A crop-spraying drone carries its liquid in a tank slung under the body. Datum: the aircraft's vertical axis at ground level, X to the nose, Z up.

- It holds 10 litres. Liquid must not surge freely from side to side.
- M4 fixing points face up at (±14, ±112, 368) for hangers, (±66, ±127, 310) for leg brackets, and (82, ±50, 332) and (-118, ±50, 332) for the battery's plate.
- M4 points for the pump face down at (6, ±32, 200) and (66, ±32, 200).
- The battery's plate is 140 mm wide and lies between the hangers.
- A filler neck needs a 98 mm hole at (-206, 0, 326). The outlet needs 20 mm at (-68, 0, 186), the lowest point.
- The body is at z 460. The legs' inner sides are 167 mm from the middle at z 310.
- A 3 g landing acts on the liquid, a 4 kg battery and a 0.4 kg pump.
- Crop chemicals, sun; 500 a year.

A closed hollow with recesses on top and below, 500 times a year, suits rotational moulding. HDPE resists the chemicals; the powder must be a UV-stabilised grade, because plain HDPE grows brittle in the sun. The wall is 2.5 mm, and the edges are generously rounded so that the melt covers them evenly. The corners where the filler's swelling, the smaller one in front and the sump join the body have a radius of 3 mm; if they were sharp, the wall would come out thin there and cracks could start. With 4 mm the filler's corner would all but touch the rounded rim of the battery's bay, whose floor lies only 6 mm above the swelling.

The tank is widest at z 290, where the mould parts, and tapers both ways. A bay, 146 mm wide at its floor, runs fore and aft through the top for the battery's plate. Four ledges are sunk into the shoulders for the brackets. Behind, a swelling carries the filler, and underneath a shallow sump falls to the outlet.

Two troughs pressed up from the floor, 130 mm long and 46 high, stand inside as baffles. They run fore and aft, across the path of a sideways surge.

Thin polyethylene will not hold an M4 thread, so each of the 16 points is a pocket, 10 mm across and 9 deep, for a brass insert. The tank itself weighs about 1 kg. In a 3 g landing 15.4 kg weigh about 450 N, or some 57 N on each of the eight hanger and bracket points.

The part in FreeCAD (millimetres):

```python
"""Tank."""

import math

import FreeCAD as App
import Part
from FreeCAD import Vector

LEG_X = 66
TANK_ROWS = [(200, 100, 134, -124, 44), (234, 138, 170, -153, 56), (290, 141, 173, -156, 58), (316, 139, 166, -152, 57), (368, 129, 112, -128, 40)]
TANK_WALL, TANK_EDGE, RECESS_EDGE = 2.5, 14, 6
JOIN_R = 3  # in the corners where the swellings and the sump join the body
TANK_FLOOR, TANK_PARTING, TANK_TOP = TANK_ROWS[0][0], TANK_ROWS[2][0], TANK_ROWS[-1][0]
BAY_Z, BAY_HALF = 332, 73
LEDGE_Z, LEDGE_Y, LEDGE_HALF, LEDGE_SCREW = 310, 117, 15, 127
PROW_X, PROW_HALF, PROW_LOW, PROW_TOP = 188, 58, 224, 306
FILLER_X, FILLER_R, FILLER_LOW, FILLER_TOP = -206, 61, 242, 326
NECK_OD = 100
FILLER_HOLE = NECK_OD - 2
SUMP_X, SUMP_R, SUMP_Z, DRAIN_D = -68, 44, 186, 20
BAFFLE_Y, BAFFLE_L, BAFFLE_W, BAFFLE_TOP = 66, 130, 16, 246
INSERT_L = 8
TANK_INSERT_D = 10  # the inserts are wider than the holes over them, so that what is screwed on bears on brass
HANGER_Y = 98
HANGER_T = 2
HANGER_SCREW = 14
HANGER_HOLE = 12
TRAY_X = -18
BATTERY = (180, 124, 85)
STOP_D = 20
TRAY_HOLES = [(s * (BATTERY[0] + STOP_D) / 2, y) for s in (1, -1) for y in (50, -50)]
PUMP_X = -12
PUMP_HOLES = [(x, y) for x in (18, 78) for y in (32, -32)]  # its foot is ordered with wide holes, like all that is screwed to the tank


def turned(points):
    """A solid of revolution from (radius, place along the axis) points."""
    corners = [Vector(r, 0, a) for r, a in points]
    face = Part.Face(Part.makePolygon(corners + corners[:1]))
    return face.revolve(Vector(0, 0, 0), Vector(0, 0, 1), 360)


HANGER_FEET = [(x, s * (HANGER_Y + HANGER_T + HANGER_HOLE)) for s in (1, -1) for x in (HANGER_SCREW, -HANGER_SCREW)]


def tank_core():
    """The tank's faceted body less its edge radius."""
    rings = []
    for k, (z, half, front, back, cut) in enumerate(TANK_ROWS):
        z += TANK_EDGE * (1, 0.4, 0, -0.4, -1)[k]
        shrink = TANK_EDGE * (0.4, 0.95, 1, 0.95, 0.6)[k]
        half, front, back, cut = half - shrink, front - shrink, back + shrink, cut - 0.6 * shrink
        side = [(front, half - cut), (front - cut, half), (back + cut - 12, half), (back, half - cut + 12)]
        rings.append([Vector(x, y, z) for x, y in side] + [Vector(x, -y, z) for x, y in reversed(side)])
    facets = [rings[0][::-1], rings[-1]]
    for low, high in zip(rings, rings[1:]):
        facets += [[low[i - 1], low[i], high[i], high[i - 1]] for i in range(8)]
    return Part.Solid(Part.Shell([Part.Face(Part.makePolygon(f + f[:1])) for f in facets]))


def rounded(x, y, z, length, width, radius):
    """The outline of a rectangle with rounded corners, or of a slot if the radius is half its width."""
    if width / 2 - radius < 1e-6:
        corners = [(1, 0, -90, 180), (-1, 0, 90, 180)]
    else:
        corners = [(1, -1, -90, 90), (1, 1, 0, 90), (-1, 1, 90, 90), (-1, -1, 180, 90)]
    arcs = []
    for i, j, start, sweep in corners:
        centre = Vector(x + i * (length / 2 - radius), y + j * (width / 2 - radius), z)
        angles = [math.radians(start + sweep * t) for t in (0, 0.5, 1)]
        arcs.append([centre + Vector(radius * math.cos(a), radius * math.sin(a), 0) for a in angles])
    edges = []
    for i, arc in enumerate(arcs):
        edges.append(Part.LineSegment(arcs[i - 1][2], arc[0]).toShape())
        edges.append(Part.Arc(*arc).toShape())
    return Part.Wire(edges)


def drafted(outline, z, height, taper):
    """A rounded outline (x, y, length, width, radius) drawn up or down from z, narrowing by the taper."""
    x, y, length, width, radius = outline
    inset = abs(height) * math.tan(math.radians(taper))
    return Part.makeLoft([
        rounded(x, y, z, length, width, radius),
        rounded(x, y, z + height, length - 2 * inset, width - 2 * inset, radius - inset),
    ], True, True)


def edges_at(shape, z):
    """The level edges at a height."""
    return [e for e in shape.Edges if abs(e.CenterOfMass.z - z) < 0.01]


def bulge(outline, low, top, under, over):
    """A swelling that is widest at the mould's parting, with its lower and upper edges rounded."""
    part = drafted(outline, TANK_PARTING, top - TANK_PARTING, 4)
    part = part.fuse(drafted(outline, TANK_PARTING, low - TANK_PARTING, 4)).removeSplitter()
    part = part.makeFillet(under, edges_at(part, low))
    part = part.makeFillet(over, edges_at(part, top))
    return part.makeFillet(15, edges_at(part, TANK_PARTING))  # the corner with the body runs smoothly past the parting


TRAY_SCREWS = [(TRAY_X + x, y) for x, y in TRAY_HOLES]
TOP_INSERTS = [(x, y, LEDGE_Z) for y in (LEDGE_SCREW, -LEDGE_SCREW) for x in (LEG_X, -LEG_X)] + [(*p, TANK_TOP) for p in HANGER_FEET] + [(*p, BAY_Z) for p in TRAY_SCREWS]
PUMP_SCREWS = [(PUMP_X + x, y) for x, y in PUMP_HOLES]
PUMP_INSERTS = [(*p, TANK_FLOOR) for p in PUMP_SCREWS]


def hollow(outline, z, depth, radius):
    """A drafted recess with a rounded floor."""
    part = drafted(outline, z, depth, -4)
    return part.makeFillet(radius, edges_at(part, z))


def blended(shape, tools, radius):
    """Round the edges where the tools' faces meet the rest of the shape."""
    skin = Part.makeCompound([f for t in tools for f in t.Faces])
    own = Part.makeCompound([e for t in tools for e in t.Edges if not e.Degenerated])
    edges = []
    for e in shape.Edges:
        if e.Degenerated:
            continue
        first, last = e.ParameterRange
        point = Part.Vertex(e.valueAt(first + 0.4 * (last - first)))
        if point.distToShape(skin)[0] < 0.01 and point.distToShape(own)[0] > 0.01:
            edges.append(e)
    return shape.makeFillet(radius, edges)


def tank_form(w):
    """The closed tank as it leaves the mould; set in by its wall w, the room for the liquid."""
    r = FILLER_R - w
    filler = bulge((FILLER_X + 55, 0, 110 + 2 * r, 2 * r, r), FILLER_LOW + w, FILLER_TOP - w, 42 - w, 6 - w)
    prow = bulge((PROW_X - 30, 0, 60 - 2 * w, 2 * (PROW_HALF - w), 23 - w), PROW_LOW + w, PROW_TOP - w, 12 - w, 12 - w)
    sump = Part.makeCone(SUMP_R - 18 - w * 0.4, SUMP_R + 4 - w * 1.7, TANK_FLOOR + 4 - SUMP_Z - w, Vector(SUMP_X, 0, SUMP_Z + w))

    # for the battery
    half = BAY_HALF + 0.85 * w
    corners = [Vector(-PROW_X, y, z) for y, z in ((-half, BAY_Z - w), (half, BAY_Z - w), (half + 8, BAY_Z + 50 - w), (-half - 8, BAY_Z + 50 - w))]
    bay = Part.Face(Part.makePolygon(corners + corners[:1])).extrude(Vector(2 * PROW_X, 0, 0))
    bay = bay.makeFillet(3 + w, [e for e in edges_at(bay, BAY_Z - w) if e.Length > PROW_X])

    # for the brackets
    ledges = [hollow((x, y, 2 * (LEDGE_HALF + w), 50 + 2 * w, 8 + w), LEDGE_Z - w, 70, 2 + w)
              for x in (-LEG_X, LEG_X) for y in (-LEDGE_Y - 25, LEDGE_Y + 25)]

    # they stand inside as baffles
    troughs = [hollow((0, y, BAFFLE_L + 2 * w, BAFFLE_W + 2 * w, BAFFLE_W / 2 + w), BAFFLE_TOP + w, -60, 5 + w)
               for y in (-BAFFLE_Y, BAFFLE_Y)]

    # for an insert
    r = TANK_INSERT_D / 2 + w
    depth = INSERT_L + 1 + w
    pocket = Part.makeCylinder(r, 2 * depth, Vector(0, 0, -depth))
    if w:
        pocket = pocket.makeFillet(w, edges_at(pocket, -depth) + edges_at(pocket, depth))
        # the melt blends its boss into the wall
        boss = turned([(0, -w - 1.5), (r - 0.5, -w - 1.5), (r + 1.5, 0.5 - w), (r + 1.5, w - 0.5), (r - 0.5, w + 1.5), (0, w + 1.5)])
        pocket = pocket.fuse(boss).removeSplitter()

    tank = tank_core().makeOffsetShape(TANK_EDGE - w, 1e-4, inter=True)
    for part in (filler, prow, sump):
        tank = blended(tank.fuse(part).removeSplitter(), [part], JOIN_R + w)
    for recess in ([bay], ledges, troughs):
        tank = blended(tank.cut(recess).removeSplitter(), recess, RECESS_EDGE - w)
    return tank.cut([pocket.translated(Vector(*p)) for p in TOP_INSERTS + PUMP_INSERTS])


tank = tank_form(0).cut(tank_form(TANK_WALL))
tank = tank.cut(Part.makeCylinder(FILLER_HOLE / 2, 8, Vector(FILLER_X, 0, FILLER_TOP - 4)))
tank = tank.cut(Part.makeCylinder(DRAIN_D / 2, 8, Vector(SUMP_X, 0, SUMP_Z - 4)))

result = tank
Part.show(result)
```
